Please design the beam across the middle of a cart frame. It gathers the deck's load and hands it to two wheel forks. Take the centre of its underside as datum, y across the cart.

The deck's underside is 48 mm above. Its side skirts stand 402 mm apart inside, with 3 mm radii in the upper corners. The forks are welded on from below at y = ±158; their crowns are 70 mm long in the direction of travel, and each has a 10 mm hole at its centre for a jig pin. Lengthwise stiffeners, centred on y = ±60, are cut to butt against both sides of the beam.

Load: 8,900 N in all. At worst it all arrives through the stiffeners, half at each y, and the wheels push back at ±158. The frame is washed and painted after welding. 3,000 a year.

The worst moment is 4,450 N x 98 mm = 436 N·m between the forks. A U folded from 3 mm S235, 70 mm wide and 48 mm deep, has a section modulus of 3,360 mm³ at its middle hole. That gives 130 MPa before the deck helps.

The U stands on its web. The forks get a flat face to weld to, 58 mm wide between the bends, and the two walls reach up to the deck, where they can be welded.

It is 401 mm long, 1 mm less than the space between the skirts, and the walls' upper corners are chamfered 3 mm to clear the deck's bends.

Three 10 mm holes lie on the centre line. The outer two match the forks' holes, so one pin sets each fork, and all three drain the wash. The blank is laser cut and folded.

CAD program (CadQuery, mm):

```python
"""Crossmember."""

import cadquery as cq

DECK_W = 406
DECK_Z = 266
SKIRT_H = 50
PAN_T = 2
SKIRT_Z, UNDER_Z = DECK_Z - SKIRT_H, DECK_Z - PAN_T
SPAN = DECK_W - 2 * PAN_T - 1  # of all that lies between the skirts
CORNER = 3  # chamfers that clear the pan's bends
CROSS_W, CROSS_H, CROSS_T = 70, UNDER_Z - SKIRT_Z, 3
WHEEL_Y = 158
JIG_HOLE, JIG_HOLES = 10, [(0, y) for y in (-WHEEL_Y, 0, WHEEL_Y)]


def u_section(width, depth, t, radius):
    """Sheet folded to a U that stands on its web, with this inside radius."""
    inside = cq.Sketch().rect(width - 2 * t, 2 * depth).vertices().fillet(radius).reset()
    return (
        cq.Sketch()
        .push([(0, depth / 2)])
        .rect(width, depth)
        .reset()
        .vertices("<Y")
        .fillet(radius + t)
        .reset()
        .push([(0, t + depth)])
        .face(inside, mode="s")
        .reset()
    )


cross = (
    cq.Workplane("XZ")
    .workplane(offset=-SPAN / 2)
    .placeSketch(u_section(CROSS_W, CROSS_H, CROSS_T, radius=CROSS_T))
    .extrude(SPAN)
    .edges("|X and >Z")
    .chamfer(CORNER)
)
cross = (
    cross.copyWorkplane(cq.Workplane("XY", origin=(0, 0, CROSS_T)))
    .pushPoints(JIG_HOLES)
    .hole(JIG_HOLE)  # pins set the forks here, and the wash drains
)

result = cross
```
